A centrifuge recognises its rotor by magnets that pass over sensors in the motor housing. This piece holds them under the rotor's hub.

From the rotor's axis and the sensor-side face:
- Magnets are discs, 4 mm across and 2 thick, flush with that face, on a 39 mm circle.
- There are twelve code positions, at 22.5 degree steps with the four quarter lines skipped. Any of them may be filled at assembly, since codes are reassigned.
- The hub's underside lies 4 mm above the face. The hub is 58 mm across and has a 27.9 mm nose with a 0.5 mm fillet at its root.
- Four countersunk M4 screws pass through on the quarter lines of the same circle, heads flush.
- Speed 4,500 rpm. Wiped with detergent and ethanol.
- Yearly need: 500.

The ring must not disturb the magnets' field, so it is aluminium: 6061-T6, turned from bar and drilled. The load is trifling. A 0.2 g magnet pulls 0.0002 × 222,000 × 0.0195 = 0.9 N outward, against the side of its pocket.

All twelve pockets are drilled, so one ring serves every code. They are 4.2 mm across, which leaves 0.1 mm all round for glue, and 2 mm deep, which brings the magnets flush and leaves 2 mm behind them.

The bore is 28 mm for a sliding fit on the nose, with a chamfer on the hub side to clear the root fillet. The outside is 50 mm, which leaves 0.5 mm of flat face between the screw heads' countersinks and the rim's chamfer.

CAD program (CadQuery, mm):

```python
"""Code ring. Its face, at z = 0, looks at the centrifuge's sensors."""

import math

import cadquery as cq

PLACES = 4
BREAK = 0.5
CLEARANCE = {2.5: 2.7, 4: 4.3, 8: 8.5}
HEAD_D = {2.5: 5.6, 4: 8.96, 8: 16.8}  # countersunk heads, to the sharp edge: M2.5 and M4 to ISO 10642, M8 to DIN 7991
SPIGOT_D = 28
RING_D = 50
RING_T = 4
HUB_SCREW = 4
TRACK_R = 19.5
MAGNET_T = 2
POCKET_D = 4.2
TRACK = [
    (TRACK_R * math.cos(math.pi * i / (2 * PLACES)), TRACK_R * math.sin(math.pi * i / (2 * PLACES)))
    for i in range(4 * PLACES)
]
HUB_SCREWS = TRACK[::4]
POCKETS = [at for i, at in enumerate(TRACK) if i % 4]

ring = (
    cq.Workplane("XY")
    .circle(RING_D / 2)
    .circle(SPIGOT_D / 2)
    .extrude(-RING_T)
)
ring = ring.faces(">Z").edges(cq.selectors.RadiusNthSelector(-1)).chamfer(BREAK)
ring = ring.faces("<Z").edges(cq.selectors.RadiusNthSelector(0)).chamfer(BREAK)

result = (
    ring.faces(">Z")
    .workplane(origin=(0, 0, 0))
    .pushPoints(HUB_SCREWS)
    .cskHole(CLEARANCE[HUB_SCREW], HEAD_D[HUB_SCREW], 90)
    .pushPoints(POCKETS)
    .hole(POCKET_D, MAGNET_T)
)
```
